A battery of 14.5 kg, 320 mm long across the vehicle and 190 mm wide, must sit firmly in the hull of a small tracked loader, and this piece lies under it. Taking the battery's middle as datum, four round bosses with M6 threads rise from the hull floor at x = ±184 and y = -60 and 40 mm. Two straps come down over the battery's ends, and their 3 mm feet land above the same bosses. Everything goes in from above through an opening that spans x = ±205 and y = -100 to 125. The vehicle jolts over stones and climbs 10 degree ramps; the air inside can be damp. One per machine makes 20 a year.

The battery rests between bosses 368 mm apart, so the tray works as a beam. A flat 2 mm sheet would sag almost 4 mm under 14.5 kg spread evenly. With a 25 mm flange bent up along each long side it hardly moves, and the stress is near 10 MPa.

The same flanges keep the battery from sliding in y. They stand 193 mm apart inside, which leaves 1.5 mm on each side of it. The ends stay open, because the straps hold the battery there and their feet need the room.

Laser-cut S235 with two bends is all it takes. Holes of 6.6 mm match the bosses, so one M6 screw holds strap and tray together. At 396 by 197 mm the tray passes the opening, with 1.5 mm to spare in front. It is zinc-plated against damp.

The model, in FreeCAD:

```python
"""Battery tray."""

import FreeCAD as App
import Part
from FreeCAD import Vector

SIDES = (1, -1)  # left, right
CLEAR = {3: 3.4, 4: 4.5, 5: 5.5, 6: 6.6, 8: 9, 10: 11}  # clearance holes
BATTERY = (320, 190, 150)
BATTERY_Y = 5
BATTERY_TRAY_T = 2
STRAPS_Y = (BATTERY_Y - 60, BATTERY_Y + 40)
STRAP_X = 184
BATTERY_BOSSES = [(s * STRAP_X, y) for y in STRAPS_Y for s in SIDES]


def block(x, y, bottom, top, r):
    """A block from -x to x and -y to y, its long bottom edges rounded."""
    box = Part.makeBox(2 * x, 2 * y, top - bottom, Vector(-x, -y, bottom))
    edges = [e for e in box.Edges if abs(e.CenterOfMass.x) < 1e-6 and abs(e.CenterOfMass.z - bottom) < 1e-6]
    return box.makeFillet(r, edges)


def holes(piece, points, d):
    """Round holes through the piece, along z."""
    return piece.cut([Part.makeCylinder(d / 2, 1000, Vector(px, py, -500)) for px, py in points])


y = BATTERY[1] / 2 + 1.5 + BATTERY_TRAY_T
outside = block(STRAP_X + 14, y, 0, 25, 2 * BATTERY_TRAY_T)
inside = block(STRAP_X + 15, y - BATTERY_TRAY_T, BATTERY_TRAY_T, 26, BATTERY_TRAY_T)
tray = outside.cut(inside)
tray = holes(tray, [(px, py - BATTERY_Y) for px, py in BATTERY_BOSSES], CLEAR[6])

result = tray.removeSplitter()
Part.show(result)
```
